Bag filters in a mist collector are clamped by eccentrics on a hand-turned bar, and these hold only if the bar's handle, a 10 mm rod 220 mm long, comes to rest 15° below horizontal. Design the stop that it rests on, 480 a year, to stand out from the upright 2 mm steel side of an oil gutter 34 mm wide and 30 mm deep, at half the gutter's depth. The handle's axis swings 17 mm in front of that side and meets the stop near its free end; a person may lean on it with 200 N, oil must still flow along the gutter, and the sheet parts clean air from dirty, so the joint may not leak.

A plain round peg gives the handle the same contact wherever it touches, and turning holds the diameter that sets the rest angle. It is turned from bright mild steel bar and parted off.

- **Body:** 14 mm in diameter, which leaves 8 mm beneath it for oil in the 30 mm gutter. It stands 26 mm out. The handle covers 12 to 22 mm, so it lands fully on the peg, and 8 mm stays free to the gutter's far side.
- **Spigot:** 8 mm in diameter and 2 mm long, as thick as the sheet. The shoulder sets the peg square, and a plug weld from behind fixes it and seals the hole.

With 200 N on the handle the spigot sees 200 x 17 = 3,400 N mm, or 68 MPa in an 8 mm round, well below yield. The free end has a 1 mm chamfer.

The part in CadQuery (millimetres):

```python
"""Lock stop, drawn upright on its spigot: Z = 0 is the back of the sheet, Z = 2 its face in the gutter."""

import cadquery as cq

WALL = 2
LOCK_STOP_D = 14
LOCK_STOP_SPIGOT = 8
LOCK_STOP_L = 28
LOCK_STOP_CHAMFER = 1

result = (
    cq.Workplane("XY")
    .circle(LOCK_STOP_SPIGOT / 2)
    .extrude(WALL)
    .faces(">Z")
    .workplane()
    .circle(LOCK_STOP_D / 2)
    .extrude(LOCK_STOP_L - WALL)
    .faces(">Z")
    .edges()
    .chamfer(LOCK_STOP_CHAMFER)
)
```
